When the robot's lift rises, fingers and scraps of wrap must not get at the linkage. A bellows closes the sides; please design the lid it hangs from. It rides on the lift and lies flush with the deck when that is down. The load platform turns 5 mm above the deck.

From the turning axis (x forward, y left):
- bellows end frame, bonded under the lid's edge: 454 × 396 mm outside, corner radius 40, 12 mm wide;
- opening in the deck, where the lid lies when down: 460 × 402 mm, corner radius 43;
- slewing gear, which passes up through the lid: 305 mm over the teeth;
- its pinion at (−163.4, −62.7), 55 mm across, top 3 mm below the deck. Only its 20 mm washer and screw reach higher, to 1.3 mm above the deck;
- sensor M12 at (−155, 60), level with the deck;
- four M5 pillars at (112, ±154.5) and (−202, ±94), their height to suit you.

It carries no load beyond a leaning hand. 1,000 a year.

There is only 3 mm between the pinion's top and the deck's surface, so the lid has to be thin and flat. A 2 mm sheet flush with the deck still clears the pinion by 1 mm. I use 5052, laser-cut and powder coated.

Its outline follows the bellows frame, 454 × 396 mm with 40 mm corners, so the bond has its full 12 mm width. The main hole is 310 mm, which leaves 2.5 mm round the gear's teeth.

The pinion stays covered except where it meets the gear, and there the gap is too narrow for a finger. Only its washer and screw need to come through, by a 24 mm hole. The sensor gets a 15 mm hole, with nearly 4 mm of sheet left toward the gear. Four 5.5 mm holes take the M5 screws. By itself, the sheet is too weak for a leaning hand. Its front edge reaches 115 mm past the front pillars, and 100 N on the middle of that strip pushes it down by more than 10 mm. The rear corners reach 104 mm sideways past the rear pillars, and give by about 10 mm under the same hand. So the lid has 15 × 15 × 2 mm aluminium angles under it, fixed with countersunk rivets between the main hole and the bellows frame: one along each side, one across the front and one across the rear. The rear one lies behind the pinion and on top of the two rear pillars, whose screws pass through it; those pillars are 2 mm shorter for it. The four angles hold the sag to about 2 mm.

The part in build123d (millimetres):

```python
"""Lift hood. Covers the linkage and the turning pinion, and lies flush with the deck when the lift is down."""

import math
from build123d import *

DECK_OPENING = (230, 201, 43)  # half length, half width, corner radius
PLATE_20 = 20
PLATE_15 = 15
LINK_GAP = 2
FRAME_Y = 135
LAYER = (PLATE_20 + PLATE_15) / 2 + LINK_GAP
RESTRAINT_Y, UPPER_Y, LOWER_Y = (FRAME_Y + k * LAYER for k in (1, -1, -2))
TURN_GEARS = (2.5, 120, 20)
TURN_ANGLE = 201
ZERO_SENSOR = (-155, 60)  # it senses a screw head that circles under the load platform
BELLOWS_GAP = 3
HOOD_PILLARS = [(112, RESTRAINT_Y), (-202, 94)]
SHEET = 2
ANGLE = (15, 2)  # aluminium angles stiffen the sheet: width of a leg, thickness
STIFFENERS = [(0, 211, 330), (90, 182, 388), (180, 211, 330), (270, 182, 388)]  # heading, outer face, length: 3 mm or more inside the bellows frame


def polar(radius, angle, about=(0, 0)):
    return about[0] + radius * math.cos(math.radians(angle)), about[1] + radius * math.sin(math.radians(angle))


def mirrored(points):
    return [(x, k * y) for x, y in points for k in (1, -1)]


def centres(gears):
    return gears[0] * (gears[1] + gears[2]) / 2


TURN_PINION = polar(centres(TURN_GEARS), TURN_ANGLE)
HOOD_POSTS = mirrored(HOOD_PILLARS)
RIVETS = mirrored([(x, y) for x in (202.5, -202.5) for y in (50, 150)] + [(x, 173.5) for x in range(-180, 181, 72)])  # 3.2 mm, countersunk


def deck_opening(inset, z=0):
    length, width, corner = (v - inset for v in DECK_OPENING)
    with BuildSketch(Plane.XY.offset(z)) as outline:
        RectangleRounded(2 * length, 2 * width, corner)
    return outline.sketch


with BuildPart() as hood:
    extrude(deck_opening(BELLOWS_GAP), SHEET)
    for heading, out, length in STIFFENERS:  # riveted on, and drawn as one with the sheet
        with Locations(Rot(0, 0, heading) * Pos(out, 0, 0)):
            Box(ANGLE[0], length, ANGLE[1], align=(Align.MAX, Align.CENTER, Align.MAX))
            Box(ANGLE[1], length, ANGLE[0], align=(Align.MAX, Align.CENTER, Align.MAX))
    for places, d in (([(0, 0)], TURN_GEARS[0] * (TURN_GEARS[1] + 4)), ([TURN_PINION], 24), ([ZERO_SENSOR], 15), (HOOD_POSTS, 5.5)):
        with Locations(*places):
            Hole(d / 2)
    with Locations(*[(*p, SHEET) for p in RIVETS]):
        CounterSinkHole(1.65, 3, counter_sink_angle=120)

result = hood.part
```
